The pressure shoe of a small pump swings on this pin, which stands on a 2.5 mm steel plate. Taking the plate's front face as zero, an M3 countersunk screw from behind reaches up to 5.5 mm, and the aluminium shoe lies from 1.2 to 23.2 mm with a 5 mm bore and a 7 mm countersink at its front; a second M3 countersunk screw, 8 mm long with a 6.72 mm head, must end flush there and keep the shoe on without clamping it. The pump puts up to 19 N across the pin, a careless hand may push the shoe with 50 N along the pin's direction 54 mm from its axis, and 1,000 a year are needed, wiped with ethanol.

The hand is the worst load: 50 N x 54 mm = 2,700 N mm at the foot. There the pin is 4.93 mm across with an M3 hole inside, which gives about 265 MPa. Annealed free-cutting stainless would yield, so I turn it from 17-4PH bar.

The play of 0.07 mm comes off the pin, which leaves the shoe's bore at a plain reamed 5 mm. A foot 8 mm across and 1 mm high spreads the load on the plate and holds the shoe 0.2 mm clear of binding.

The front end stops at 21.8 mm and is countersunk, so the screw's head seats in the pin and not in the shoe. It then lies flush at 23.2 mm, and the shoe's 7 mm countersink clears it by 0.14 mm: kept, but free to swing. Both M3 holes are 8 mm deep and leave solid metal between them.

CAD program (CadQuery, mm):

```python
"""Pivot pillar. The shoe's screw seats in its end, so that the shoe stays free."""

import cadquery as cq

M3 = 3
M3_HEAD = 6.72
SHOE_Z = 1.2
SHOE_W = 22
PIVOT_D = 5
PIVOT_PLAY, FOOT_D, FOOT_L, PILLAR_L, PILLAR_THREAD_L = 0.07, 8, 1, 21.8, 8  # the hard coat in the shoe's bore takes 0.025 of the play

result = (
    cq.Workplane("XY")
    .circle(FOOT_D / 2)
    .extrude(FOOT_L)
    .faces(">Z")
    .workplane()
    .circle((PIVOT_D - PIVOT_PLAY) / 2)
    .extrude(PILLAR_L - FOOT_L)
    .faces("<Z")
    .workplane()
    .hole(M3, PILLAR_THREAD_L)
    .faces(">Z")
    .workplane()
    .cskHole(M3, M3_HEAD - 2 * (SHOE_Z + SHOE_W - PILLAR_L), 90, PILLAR_THREAD_L)
)
```
